This block closes the motor end of a screw-driven linear axis, 1,000 a year. Measure from the 40 x 40 mm profile's end face (y 0), underside (z 0) and mid-plane. The profile has M3 threads at (±14, 37.5) and (±14.5, 3.5), and 3 mm dowels standing out 4 mm at (±9.5, 3.5). The screw runs at z 26. Its 10 x 22 x 6 bearing lies from y -16.5 to -10.5 and must be free to slide with heat. At y -20 a motor adapter needs a 28 H7 pilot, 2.5 deep, and four M4 on 20 across by 35 high. A rubber stop plugs into a 16 mm bore at y 0, with a 2.4 mm peg 10.5 above the axis, and can push the block off with 3,400 N, centred 3 mm above the axis. A cover strip 23 wide arrives at z 39.8 and is clamped against a face at y -8 by M3 screws at (±14, 45.5). Switch nuts enter side slots at z 35.

The pilot centres the motor on the screw, so pilot and bearing seat must be concentric. I mill the block from 6061-T6 and bore both in one set-up. The 22 mm seat is 8 mm long for a 6 mm bearing, which leaves 1 mm of slide each way. A small side port lets grease into this seat.

The stop's push divides unevenly: each upper screw takes 3,400 × 25.5 / 34 / 2 = 1,275 N. The four heads are sunk 3.2 mm, clear of the adapter. The lower counterbores break through the underside, so I open them fully instead of leaving a thin edge.

A step 8 mm deep makes the strip's clamping face. The M4 threads, 8 mm deep, pass the clamp threads with about 1 mm of wall. An M3 hole 3 mm from the profile takes a set screw for the stop. Round-ended notches at z 35 admit the switch nuts. The block is 39.5 mm wide and starts at z 0.5, so it never stands proud of the profile's mounting faces.

The part in build123d (millimetres):

```python
"""Drive block."""

import math
from build123d import *

AXIS_Z = 26
LEAD_IN = 0.4
PITCH = {2.5: 0.45, 3: 0.5, 4: 0.7}
M3_CLEAR = 3.4
DRILL_POINT = 140
HOLE_BREAK = 0.15
SWITCH_Z = 35
STRIP_Z = 39.8
BLOCK_SCREWS = [(-14, 37.5), (14, 37.5), (-14.5, 3.5), (14.5, 3.5)]
DOWEL_D, DOWEL_L, DOWEL_IN, DOWEL_X, DOWEL_Z = 3, 10, 6, 9.5, 3.5
DOWEL_PLAY = 0.01
DRIVE_T = 20
BLOCK_W, BLOCK_Z0, BLOCK_Z1 = 39.5, 0.5, 48.5
SHOULDER_Z, SHOULDER_R, CREST_W, CREST_R = 39.5, 5.5, 33.5, 2
BLOCK_BREAK = 0.5
HEAD_SINK, HEAD_BORE = 3.2, 6.2
STEP_L = 8
NOTCH_W, NOTCH_L, NOTCH_DEPTH = 6, 8, 3.2
PILOT_D, PILOT_DEPTH = 28, 2.5  # 28 H7 for the motor adapter
MOTOR_HOLES, MOTOR_THREAD = (20, 35), 8  # 4 x M4 for the motor adapter
PORT_Y, BUFFER_SET_Y = -13.5, -3
PORT_THREAD, PORT_D = 5.8, 1.5  # the way for grease to the floating bearing's seat
CLAMP_SCREW_X, CLAMP_SCREW_Z, CLAMP_THREAD = 14, 45.5, 7.6
FLOAT_BEARING, FLOAT_Y, FLOAT_ROOM = (10, 22, 6, 14, 19.6), -16.5, 1  # bore, outside, width, and the shoulders of inner and outer ring
THROUGH_D = 16
BUFFER_PEG_AT = 10.5
BUFFER_PEG_HOLE = (2.5, 3.5)
DOWN = (Align.CENTER, Align.CENTER, Align.MAX)


def facing_y(y, way=1):
    """A face across the axis that looks along +y or -y. Its own x and y are the product's x and z, mirrored in x when it looks along +y."""
    return Plane(origin=(0, y, 0), x_dir=(-way, 0, 0), z_dir=(0, way, 0))


def facing_x(x, y=0, z=0):
    """A point on a side face, looking outward."""
    return Plane(origin=(x, y, z), x_dir=(0, 1, 0), z_dir=(math.copysign(1, x), 0, 0))


def symmetric(half):
    """A section from the corners (x, z, radius) of its right half."""
    corners = [*half, *[(-x, z, r) for x, z, r in reversed(half)]]
    with BuildSketch() as section:
        with BuildLine():
            Polyline(*[c[:2] for c in corners], close=True)
        make_face()
        for x, z, r in corners:
            if r:
                fillet(section.vertices().sort_by_distance((x, z, 0))[0], r)
    return section.sketch


def turned(outline):
    """A solid of revolution about z, from its corners (radius, z)."""
    with BuildPart() as solid:
        with BuildSketch(Plane.XZ):
            with BuildLine():
                Polyline(*outline, close=True)
            make_face()
        revolve(axis=Axis.Z)
    return solid.part


def point_of(d):
    return d / 2 / math.tan(math.radians(DRILL_POINT / 2))


def drill_depth(d, thread):
    """The full diameter of the core hole ends 1.5 pitches and a little under the tap."""
    return round(thread + 1.5 * PITCH[d] + 0.1, 1)


def drilled(d, depth):
    """The room of a blind drilled hole, from z = 0 downward."""
    return turned([(0, 0), (d / 2, 0), (d / 2, -depth), (0, -depth - point_of(d))])


def reamed(d, depth):
    """The room of a blind reamed hole with a broken mouth, from z = 0 downward."""
    return turned([(0, 0), (d / 2 + HOLE_BREAK, 0), (d / 2, -HOLE_BREAK), (d / 2, -depth), (0, -depth - point_of(d))])


def tapped(d, thread):
    """The room of a blind tapped hole, from z = 0 downward."""
    r, core, deep = d / 2, (d - PITCH[d]) / 2, drill_depth(d, thread)
    return turned([(0, 0), (r + HOLE_BREAK, 0), (r, -HOLE_BREAK), (r, -thread), (core, -thread), (core, -deep), (0, -deep - point_of(2 * core))])


DOWELS = [(-DOWEL_X, DOWEL_Z), (DOWEL_X, DOWEL_Z)]


def block_section():
    side, crest = BLOCK_W / 2, CREST_W / 2
    return symmetric([(side, BLOCK_Z0, 2 * BLOCK_BREAK), (side, SHOULDER_Z, 2 * BLOCK_BREAK), (crest, SHOULDER_Z + side - crest, SHOULDER_R), (crest, BLOCK_Z1, CREST_R)])


CLAMP_SCREWS = [(-CLAMP_SCREW_X, CLAMP_SCREW_Z), (CLAMP_SCREW_X, CLAMP_SCREW_Z)]
DOWEL_HOLE = DOWEL_L - DOWEL_IN + 1.5


def plain_block(thickness, way):
    """The block before its central bore, the motor threads and the two side holes. The face on the profile is y = 0, and the block extends along y by way."""
    inner, outer = facing_y(0, -way), facing_y(way * thickness, way)
    with BuildPart() as block:
        with BuildSketch(outer):
            add(block_section())
        extrude(amount=-thickness)
        chamfer(block.faces().sort_by(Axis((0, 0, 0), (0, way, 0)))[-1].edges(), BLOCK_BREAK)
        with BuildSketch(inner):  # step for the strip clamp
            with Locations((0, STRIP_Z)):
                Rectangle(BLOCK_W, BLOCK_Z1, align=(Align.CENTER, Align.MIN))
        extrude(amount=-STEP_L, mode=Mode.SUBTRACT)
        with Locations(inner.offset(-STEP_L)):
            with Locations(*CLAMP_SCREWS):
                add(tapped(3, CLAMP_THREAD), mode=Mode.SUBTRACT)
        with Locations(inner):
            with Locations(*DOWELS):
                add(reamed(DOWEL_D + DOWEL_PLAY, DOWEL_HOLE), mode=Mode.SUBTRACT)
            with Locations((0, AXIS_Z + BUFFER_PEG_AT)):
                add(drilled(*BUFFER_PEG_HOLE), mode=Mode.SUBTRACT)
        with Locations(outer):
            with Locations(*BLOCK_SCREWS):
                CounterBoreHole(M3_CLEAR / 2, HEAD_BORE / 2, HEAD_SINK)
        with BuildSketch(outer):  # the lower counterbores are open to the underside
            with Locations(*BLOCK_SCREWS[2:]):
                Rectangle(HEAD_BORE, HEAD_BORE, align=(Align.CENTER, Align.MAX))
        extrude(amount=-HEAD_SINK, mode=Mode.SUBTRACT)
        with BuildSketch(facing_x(BLOCK_W / 2, 0, SWITCH_Z), facing_x(-BLOCK_W / 2, 0, SWITCH_Z)):  # the nut of a switch holder enters its slot here
            SlotOverall(2 * NOTCH_L, NOTCH_W)
        extrude(amount=-NOTCH_DEPTH, mode=Mode.SUBTRACT)
    return block.part


FLOAT_SEAT = DRIVE_T + FLOAT_Y + FLOAT_BEARING[2] + FLOAT_ROOM  # depth from the drive face

pilot, seat, through = PILOT_D / 2, FLOAT_BEARING[1] / 2, THROUGH_D / 2
with BuildPart() as block:
    add(plain_block(DRIVE_T, -1))
    with Locations(facing_y(-DRIVE_T, -1)):
        with Locations((0, AXIS_Z)):
            add(turned([(0, 0), (pilot + LEAD_IN, 0), (pilot, -LEAD_IN), (pilot, -PILOT_DEPTH), (seat + LEAD_IN, -PILOT_DEPTH), (seat, -PILOT_DEPTH - LEAD_IN),
                        (seat, -FLOAT_SEAT), (through, -FLOAT_SEAT), (through, LEAD_IN - DRIVE_T), (through + LEAD_IN, -DRIVE_T), (0, -DRIVE_T)]), mode=Mode.SUBTRACT)
            with GridLocations(*MOTOR_HOLES, 2, 2):
                add(tapped(4, MOTOR_THREAD), mode=Mode.SUBTRACT)
    with Locations(facing_x(BLOCK_W / 2, PORT_Y, AXIS_Z)):  # grease port of the seat in which the outer ring slides; its short plug touches nothing
        add(tapped(3, PORT_THREAD), mode=Mode.SUBTRACT)
        Cylinder(PORT_D / 2, BLOCK_W / 2, align=DOWN, mode=Mode.SUBTRACT)
    with Locations(facing_x(BLOCK_W / 2, BUFFER_SET_Y, AXIS_Z)):  # M3 for the buffer's set screw
        Cylinder(3 / 2, BLOCK_W / 2, align=DOWN, mode=Mode.SUBTRACT)

result = block.part
```
